We need the upper of two decorative panels on the door of a cupboard styled as a fuel pump. It is printed later with the pump's dial. Make 2,000 a year.

Datum: door's middle and lower edge; the door is flat, 498 wide. Four fixing points lie at x = ±162.5, y = 618 and 1,066. Three take chromed dome-head wood screws, 4 × 16, head 12, into pilots 13 deep. At the fourth (x = 162.5, y = 618) the door handle sits on the panel. The handle's 4 mm screws come through from behind at y = 598, 618 and 663, and pull with up to 238 N each when a child hangs on it.

Stay clear of the sign, whose lower edge is at y = 1,120, and of a hose nut 27 mm across its corners at x = −191, y = 567.5, which must be turned by hand. Children will run their fingers along the edges.

The panel only has to look raised and lie flat under the handle, so thin board is enough: 4 mm MDF, routed, lacquered and ready for print. The 16 mm screws then reach 12 mm into the door, inside their 13 mm pilots.

It measures 402 × 512 mm and covers y = 586 to 1,098. That leaves 22 mm to the sign and about 5 mm to the hose nut's corners. The door shows as a border of 48 mm on each side.

Six plain 4.5 mm holes clear the 4 mm screws: three for the domed screws and three in a row for the handle. The lowest is 12 mm from the edge. The handle's screws only clamp the panel against the door, so it needs no thread of its own.

Front edges are rounded to 2 mm, half the thickness, and corners to 10 mm. The back edge stays square, so it sits tight on the door.

CAD program (FreeCAD, mm):

```python
"""Upper overlay. The origin is the middle of its front face, 842 above the door's lower edge; y runs up, z out from the door."""

import FreeCAD as App
import Part
from FreeCAD import Vector

ROUND = 2
CLEAR_4 = 4.5
OVERLAY_W, OVERLAY_H, OVERLAY_T, OVERLAY_R, OVERLAY_GAP = 402, 512, 4, 10, 37
LOWER_Y = OVERLAY_GAP + OVERLAY_H / 2
UPPER_Y = LOWER_Y + OVERLAY_H + OVERLAY_GAP
TRIM_W, TRIM_H = 325, 448  # between the domed screws
GRIP_X = TRIM_W / 2
GRIP_SCREWS = [UPPER_Y - TRIM_H / 2 + offset for offset in (-20, 0, 45)]  # the middle one holds the overlay's corner too
ENDS = (-1, 1)
LOWER_HOLES = [(a * TRIM_W / 2, b * TRIM_H / 2) for a in ENDS for b in ENDS]
UPPER_HOLES = sorted({*LOWER_HOLES, *((GRIP_X, y - UPPER_Y) for y in GRIP_SCREWS)})

panel = Part.makeBox(OVERLAY_W, OVERLAY_H, OVERLAY_T, Vector(-OVERLAY_W / 2, -OVERLAY_H / 2, -OVERLAY_T))
corners = [e for e in panel.Edges if abs(e.Vertexes[0].Z - e.Vertexes[1].Z) > 1e-6]
panel = panel.makeFillet(OVERLAY_R, corners)
rim = [e for e in panel.Edges if all(abs(v.Z) < 1e-6 for v in e.Vertexes)]
panel = panel.makeFillet(ROUND, rim)

holes = [Part.makeCylinder(CLEAR_4 / 2, OVERLAY_T + 2, Vector(x, y, -OVERLAY_T - 1)) for x, y in UPPER_HOLES]
panel = panel.cut(Part.makeCompound(holes))

result = panel
Part.show(result)
```
